This plate closes the right end of a gripper's body, 35 wide and 70 high with 2 mm chamfers on its lower edges. Heights are from the base, widths from the centre line.
- Body threads: M2.5 at ±14, heights 4 and 66.
- A lead screw's slotted end, 6 in diameter at height 54.5, reaches 1.7 mm out from the body's face. It must be turned by screwdriver, yet no 1 mm wire may get in.
- A cap 29.5 square covers the plate around height 25.25. Its M3 screws, on a 22 square, go through into a board carrier behind.
- The carrier has two more M2.5 threads at ±4, height 34, and must stay when the cap comes off.
- Through the plate pass a board and two arms, 21 wide between heights 21.5 and 27.1, and below them a connector 8.3 wide down to 11.9. Two screw heads under the board, 4 across at ±8, reach down to 19.9 and must pass too.
- 1,200 a year, dry rooms.

Everything here is a flat outline with holes, so I laser-cut it from 2 mm 5052-H32, countersink it in a jig and anodise it. Two millimetres is enough to sink the M2.5 heads, whose countersinks are 1.4 deep, and it covers the end of the lead screw by 0.3.

The hole round the screw is 7 mm. That leaves 0.5 all round, too little for the wire, and a flare to 8 leads the screwdriver in.

Board and connector share one T-shaped window: 22 wide for the board and arms, 9.2 wide for the connector below. A plain rectangle 22 wide would run into the two lower cap holes, which stand at ±11. The T leaves more than 3 mm of metal round them. The carrier gets its own two countersunk screws, separate from the cap's.

CAD program (CadQuery, mm):

```python
"""End plate, lying on its inner face: X runs across the width, Y up from the base, Z outward from the body."""

import cadquery as cq

CLEAR = {2: 2.2, 2.5: 2.7, 3: 3.4}
SINK = {2: 4.4, 2.5: 5.5, 3: 6.3}  # countersinks for ISO 7046 heads
EDGE = 0.2
WIDTH = 35
HEIGHT = 70
PLATE = 2  # thickness
FOOT_CHAMFER = 2
END_SCREWS = [(y, z) for z in (4, 66) for y in (-14, 14)]
SCREW_Z = 54.5
MANUAL_HOLE, MANUAL_SINK = 7, 8  # 0.5 round the screw's head
CAP_Z = 25.25
CAP_PITCH = 22
CARRIER_SCREWS = [(-4, 34), (4, 34)]  # in the end plate, under the cap
BOARD_WINDOW_W, BOARD_WINDOW_Z = (9.2, 22), (11.5, 19.3, 27.6)  # a T in the end plate, for outlet, board and arms


def symmetric(half):
    """The same from the corners on the +x side, listed upward."""
    return half + [(-x, y) for x, y in half[::-1]]


def body_section():
    w, c = WIDTH / 2, FOOT_CHAMFER
    return symmetric([(w - c, 0), (w, c), (w, HEIGHT)])


def make_belt_cover():
    return (
        cq.Workplane("XY")
        .polyline(body_section())
        .close()
        .extrude(PLATE)
        .faces("|Z")
        .edges()
        .chamfer(EDGE)
        .faces(">Z")
        .workplane(origin=(0, 0, PLATE))
        .pushPoints(END_SCREWS)
        .cskHole(CLEAR[2.5], SINK[2.5], 90)
    )


(stem, head), (foot, shoulder, top) = (w / 2 for w in BOARD_WINDOW_W), BOARD_WINDOW_Z
window = (
    cq.Workplane("XY")
    .polyline(symmetric([(stem, foot), (stem, shoulder), (head, shoulder), (head, top)]))
    .close()
    .extrude(PLATE)
    .edges("|Z")
    .fillet(0.5)
)

plate = (
    make_belt_cover()
    .faces(">Z")
    .workplane(origin=(0, 0, PLATE))
    .pushPoints([(0, SCREW_Z)])
    .cskHole(MANUAL_HOLE, MANUAL_SINK, 90)
    .pushPoints([(x, CAP_Z + y) for x in (-CAP_PITCH / 2, CAP_PITCH / 2) for y in (-CAP_PITCH / 2, CAP_PITCH / 2)])
    .hole(CLEAR[3])
    .pushPoints(CARRIER_SCREWS)
    .cskHole(CLEAR[2.5], SINK[2.5], 90)
    .cut(window)
)

result = plate
```
